This is the pressure shell of a DN65 wafer check valve. It holds two swinging half-round plates.

- Flanges: 67 mm apart, raised faces 122 mm, M16 bolts on a 145 mm circle.
- Two ports, together at least 1,900 mm², shut by plates 75 mm across the pair.
- Hinge axis 10 mm downstream of the seat, stop pin 17.5 mm further. Open plates reach 36.9 mm past the hinge axis, and at most 5 mm past the outlet face.
- Thrust washers on the hinge span 78.7 mm, crowned for an 80 mm bore.
- Pins 6 × 104.5 mm, loose, with 1.5 mm total end play between plugs.
- Plugs: M8 × 1, shank 10 mm, collar 14 mm, over a 9 × 1.5 mm O-ring.
- 24 bar inside; 17.6 bar back pressure on the plates.
- Water and mild chemicals, 80 °C.
- Light to hold; flow direction visible.
- 3,000 a year.

The ports, rib and waist would be slow to cut from solid, so the body is investment cast in CF8 and machined only where it seals or locates. At 127 mm diameter it fits inside the bolts with 1 mm a side.

The seat lies 21.5 mm from the inlet face. That puts the open plates 1.4 mm past the outlet. A 60 mm bore with a 12 mm rib leaves 2,110 mm². The inlet narrows towards the seat and the rib widens, so the core withdraws. Round the 70 mm seat the floor drops by about 0.2 mm, which lets the lap run out.

Two bosses, 21 mm wide, carry the pin holes. Spot faces 126 mm apart give the pins their end play, and recesses 1.2 mm deep squeeze the O-rings by 20%. Between the bosses the waist drops to 105 mm, which saves about 1.3 kg and still leaves a 12.5 mm wall. A raised arrow marks the flow.

CAD program (CadQuery, mm):

```python
"""Body."""

import math
import cadquery as cq

OUTSIDE_D = 127  # centres itself inside the M16 bolts on the 145 circle of EN 1092-1 DN65 PN16 flanges
LENGTH = 67  # face to face, API 594 class 150
RIM_W = 9.5
RIM_CHAMFER = 0.5
WAIST_D = 105
FLANK_ANGLE = 15
WAIST_FILLET = 4
BOSS_W = 21
BOSS_FILLET = 2.5
MOUTH_D = 64
BORE_CHAMFER = 0.5
PORT_D = 60
RIB_SET_BACK = 1
RIB_NOSE_W = 9.5
RIB_NOSE_R = 3.5
RIB_SEAT_W = 12
RIB_FILLET = 1.5
SEAT_Z, SEAT_D = 21.5, 70  # integral metal seat, lapped
SEAT_RELIEF = 0.25  # the floor falls away round the seat, so that the lap runs out
CHAMBER_D = 80
CHAMBER_FILLET = 0.8
GROOVE_DS = (86, 96.5, 107)  # 90 degree grooves that grip the gasket
GROOVE_DEPTH = 0.25
OUTLET_GROOVE_DS = (91, 101, 111)
ARROW_L, ARROW_H, ARROW_ANGLE, ARROW_DRAFT = 30, 1, 5, 30
ARROW_HALF = [(2, 0), (0, 3.6), (8.5, 3.6), (11, 2), (20.5, 2), (20.5, 4), (ARROW_L, 0)]
COLLAR_D = 14
THREAD_D, THREAD_PITCH = 8, 1  # M8 x 1
SHANK_L = 10
SEAL_BORE, SEAL_CORD = 9, 1.5  # FKM O-ring
HINGE_Z = 31.5
PIN_PITCH = 17.5
PIN_ZS = (HINGE_Z, HINGE_Z + PIN_PITCH)
PIN_HOLE_D = 6.1
SPOT_D = COLLAR_D + 1  # spot face under the plug's collar
SPOT_Y = OUTSIDE_D / 2 - 0.5
RECESS_D, RECESS_DEPTH = SEAL_BORE + 2 * SEAL_CORD, 1.2  # backs the O-ring's outside and squeezes it by 20%
THREAD_DEPTH = SHANK_L + THREAD_PITCH  # full thread, past the plug's end
TAP_DEPTH = THREAD_DEPTH + 3 * THREAD_PITCH  # with the tap's lead
TAP_DRILL_D = THREAD_D - THREAD_PITCH
TAP_DRILL_DEPTH, DRILL_POINT = TAP_DEPTH + 2 * THREAD_PITCH, 140


def waist_pocket():
    """The room between the rims and the bosses, on the -x side."""
    reach = OUTSIDE_D / 2 + 5
    slope = math.tan(math.radians(FLANK_ANGLE))
    flank = [(r, RIM_W + (OUTSIDE_D / 2 - r) * slope) for r in (WAIST_D / 2, reach)]
    outline = flank + [(r, LENGTH - z) for r, z in flank[::-1]]
    section = cq.Sketch().polygon(outline + outline[:1]).vertices("<X").fillet(WAIST_FILLET)
    side = cq.Workplane("YZ", origin=(-BOSS_W / 2, 0, 0)).rect(4 * reach, 4 * reach).extrude(-2 * reach)
    return (
        cq.Workplane("XZ")
        .placeSketch(section)
        .revolve(360, (0, 0), (0, 1))
        .intersect(side)
        .faces(">X")
        .edges()
        .filter(lambda e: abs(e.Center().y) < reach - 2)
        .fillet(BOSS_FILLET)
    )


def inlet_passage():
    """The tapered inlet, parted into two ports by the rib; it runs on past the face and the seat."""
    past = 4
    taper = (MOUTH_D - PORT_D) / 2 / SEAT_Z
    flare = (RIB_SEAT_W - RIB_NOSE_W) / 2 / (SEAT_Z - RIB_SET_BACK)
    end = SEAT_Z + past
    half = [(RIB_NOSE_W / 2, RIB_SET_BACK), (RIB_SEAT_W / 2 + flare * past, end)]
    outline = half + [(-x, z) for x, z in half[::-1]]
    section = cq.Sketch().polygon(outline + outline[:1]).vertices("<Y").fillet(RIB_NOSE_R)
    rib = cq.Workplane("XZ").placeSketch(section).extrude(MOUTH_D, both=True)
    return (
        cq.Workplane("XZ")
        .polyline([(0, -past), (MOUTH_D / 2 + taper * past, -past), (PORT_D / 2 - taper * past, end), (0, end)])
        .close()
        .revolve(360, (0, 0), (0, 1))
        .cut(rib)
        .edges()
        .filter(lambda e: abs(e.Center().y) > PORT_D / 3 and 0 < e.Center().z < SEAT_Z)
        .fillet(RIB_FILLET)
    )


def flow_arrow():
    """Raised on the waist, it tells the fitter which way round the valve goes."""
    sunk = 0.2
    height = ARROW_H + sunk
    inset = height * math.tan(math.radians(ARROW_DRAFT))
    foot = cq.Plane(origin=(sunk - WAIST_D / 2, 0, (LENGTH - ARROW_L) / 2), xDir=(0, 0, 1), normal=(-1, 0, 0))
    outline = cq.Workplane(foot).polyline([(x, -y) for x, y in ARROW_HALF] + ARROW_HALF[-2:0:-1]).close().val()
    top = outline.offset2D(-inset, "intersection")[0].moved(cq.Location(foot.zDir * height))
    arrow = cq.Solid.makeLoft([outline, top], True)
    return cq.Workplane(obj=arrow).rotate((0, 0, 0), (0, 0, 1), ARROW_ANGLE)


def body_casting(stock=0):
    """The spool with its bosses, rib and chamber, with stock on the turned faces."""
    pocket = waist_pocket()
    chamber = (
        cq.Workplane("XY", origin=(0, 0, SEAT_Z + stock))
        .circle(CHAMBER_D / 2 - stock)
        .extrude(LENGTH)
        .faces("<Z")
        .edges()
        .fillet(CHAMBER_FILLET)
    )
    return (
        cq.Workplane("XY", origin=(0, 0, -stock))
        .circle(OUTSIDE_D / 2 + stock)
        .extrude(LENGTH + 2 * stock)
        .cut(pocket)
        .cut(pocket.rotate((0, 0, 0), (0, 0, 1), 180))
        .union(flow_arrow())
        .cut(chamber)
        .cut(inlet_passage())
    )


def pin_hole(z):
    """Half a pin hole, from the axis out to the plug's spot face on the +y side."""
    drill_end = SPOT_Y - TAP_DRILL_DEPTH
    point = (TAP_DRILL_D - PIN_HOLE_D) / 2 / math.tan(math.radians(DRILL_POINT / 2))
    outside = OUTSIDE_D / 2 + 1
    return (
        cq.Workplane("XY", origin=(0, 0, z))
        .polyline(
            [
                (0, 0),
                (PIN_HOLE_D / 2, 0),
                (PIN_HOLE_D / 2, drill_end - point),
                (TAP_DRILL_D / 2, drill_end),
                (TAP_DRILL_D / 2, SPOT_Y - TAP_DEPTH),
                (THREAD_D / 2, SPOT_Y - TAP_DEPTH),
                (THREAD_D / 2, SPOT_Y - RECESS_DEPTH),
                (RECESS_D / 2, SPOT_Y - RECESS_DEPTH),
                (RECESS_D / 2, SPOT_Y),
                (SPOT_D / 2, SPOT_Y),
                (SPOT_D / 2, outside),
                (0, outside),
            ]
        )
        .close()
        .revolve(360, (0, 0), (0, 1))
    )


body = body_casting()

# Chamfers and gasket grooves of both faces
cuts = cq.Workplane("XZ")
for z, bore, grooves in ((0, MOUTH_D, GROOVE_DS), (LENGTH, CHAMBER_D, OUTLET_GROOVE_DS)):
    chamfers = [(OUTSIDE_D, RIM_CHAMFER), (bore - BORE_CHAMFER, 1.5 * BORE_CHAMFER)]
    for d, size in chamfers + [(d, GROOVE_DEPTH) for d in grooves]:
        cuts = cuts.moveTo(d / 2, z).polygon(4, 2 * size)
body = body.cut(cuts.revolve(360, (0, 0), (0, 1)))

# Relief round the seat
relief = (
    cq.Sketch()
    .polygon(
        [
            (SEAT_D / 2, SEAT_Z),
            (CHAMBER_D / 2, SEAT_Z - SEAT_RELIEF),
            (CHAMBER_D / 2, HINGE_Z),
            (SEAT_D / 2, SEAT_Z),
        ]
    )
    .vertices("<Y")
    .fillet(CHAMBER_FILLET)
)
body = body.cut(cq.Workplane("XZ").placeSketch(relief).revolve(360, (0, 0), (0, 1)))

# Pin holes, spot-faced, recessed and tapped at both ends
for z in PIN_ZS:
    hole = pin_hole(z)
    body = body.cut(hole).cut(hole.mirror("XZ"))

result = body
```
